How do we fix a control box to the end of a steel boom? The boom is a 50 mm tube, cut at 30 degrees so that its end lies parallel to the box's back. Please design the piece between them; it is welded to the tube.

The box is of 2 mm sheet and weighs about 5 kg. It is fitted and removed from inside with M6 x 10 button screws, so there is no access for nuts behind. Cable glands and the box's lower edge leave a free circle of 60 mm radius, whose centre lies 15 mm above that of the tube's end, measured up the box's back. An operator may hit the box's stop button with 150 N, 90 mm from the free circle's centre. No cable passes through the tube's end. The boom is zinc plated after welding; its other end is open. 60 a year.

A plain disc is enough, laser-cut from 8 mm S235, the same weldable steel as a common tube.

The thickness comes from the screws. An M6 x 10 goes through 2 mm of sheet and has 8 left, so the threads are cut right through the plate and fully used. Thinner plate would waste thread, and the thin box could not hold one itself.

Cut at 30 degrees, the tube's end is an ellipse 50 / cos 30 = 58 long. The disc is centred on the free circle, so the ellipse sits 15 mm below the disc's centre and reaches 15 + 29 = 44 from it, 11 inside the rim. Four screws on an 88 circle, two above and two below, leave 6 mm between the tube and the nearest threads, enough for a 4 mm weld bead. A diameter of 110 puts 11 mm of steel outside each screw's axis and stays 5 within the free circle.

A blow on the button gives 150 x 0.09 = 13.5 N m. Two screws, 62 mm from the opposite pair, share it at about 110 N each. The disc has no centre hole, so it also closes this end of the tube; the plating liquids drain from the open one.

CAD program (CadQuery, mm):

```python
"""Box flange. The origin is the disc's centre and y runs down the box's back.
The tube is welded to the face z = 0, with its end centred at y = 15; the box lies on the face z = 8."""

import cadquery as cq

FLANGE_D = 110
FLANGE_T = 8
FLANGE_PCD = 88

result = (
    cq.Workplane("XY")
    .circle(FLANGE_D / 2)
    .extrude(FLANGE_T)
    .faces(">Z")
    .workplane(origin=(0, 0, FLANGE_T))
    .polarArray(FLANGE_PCD / 2, 45, 360, 4)
    .hole(6)
)
```
